Cooling water for a drinking fountain's condenser branches off the supply at the left and is metered by a valve at the right. This part joins the two. The datum is the cabinet's middle for x and the equipment shelf for height; everything lies 95 mm in front of the cabinet's middle.

- Tee: a socket facing right, mouth at x = -132, height 70 mm.
- Valve: a socket facing left, mouth at x = 85, height 120 mm.
- Both sockets have a 9.63 mm bore and are 10 mm deep, for solder.
- An electrical box stands below, from x = -88 to 48 and up to 46 mm. No water joint may lie over it.
- The compressor's terminal cover is behind, with its face 13 mm from this part's centre line.
- Flow: about 1.6 L/min at up to 7 bar.
- 3,000 a year.

With an electrical box below, the safest line is one unbroken tube. I bend it from 9.525 × 0.75 mm copper, which fits both sockets directly. The only joints are at the ends, 44 mm to the left of the box and 37 mm to its right.

The sockets differ by 50 mm in height. The tube makes up this step near the tee, between x = -114 and -66, with two equal and opposite bends of 68°. Each has a 20 mm radius, about twice the diameter, and 27 mm of straight tube lies between them for the bender to grip.

From there it runs level to the valve, 69 mm above the box. All of it lies in one upright plane, so it passes the terminal cover with 8 mm to spare.

At 1.6 L/min the water moves at about 0.5 m/s in the 8 mm bore, which is slow enough for a quiet supply.

The part in CadQuery (millimetres):

```python
"""Feed tube. The equipment shelf is at z = 300 here."""

import math
import cadquery as cq

WATER_D = 9.525
TUBE_WALL = 0.75
SOCKET = 10
CONDENSER = cq.Vector(155, 30, 420)
VALVE, VALVE_L = cq.Vector(120, -95, CONDENSER.z), 70
TEE, TEE_ARM = cq.Vector(-150, VALVE.y, 370), 18

FEED_X = -100
FEED_RISE = 20  # run in x between the corners of the two bends
BEND_R = 20

start_x = TEE.x + TEE_ARM - SOCKET
end_x = VALVE.x - (VALVE_L / 2 - SOCKET)

# Each bend starts and ends this far from its corner
slope = math.atan2(VALVE.z - TEE.z, FEED_RISE)
setback = BEND_R * math.tan(slope / 2)
dx, dz = setback * math.cos(slope), setback * math.sin(slope)

path = (
    cq.Workplane("XZ", origin=(0, VALVE.y, 0))
    .moveTo(start_x, TEE.z)
    .lineTo(FEED_X - setback, TEE.z)
    .tangentArcPoint((FEED_X + dx, TEE.z + dz), relative=False)
    .lineTo(FEED_X + FEED_RISE - dx, VALVE.z - dz)
    .tangentArcPoint((FEED_X + FEED_RISE + setback, VALVE.z), relative=False)
    .lineTo(end_x, VALVE.z)
)

result = (
    cq.Workplane("YZ", origin=(start_x, TEE.y, TEE.z))
    .circle(WATER_D / 2)
    .circle(WATER_D / 2 - TUBE_WALL)
    .sweep(path)
)
```
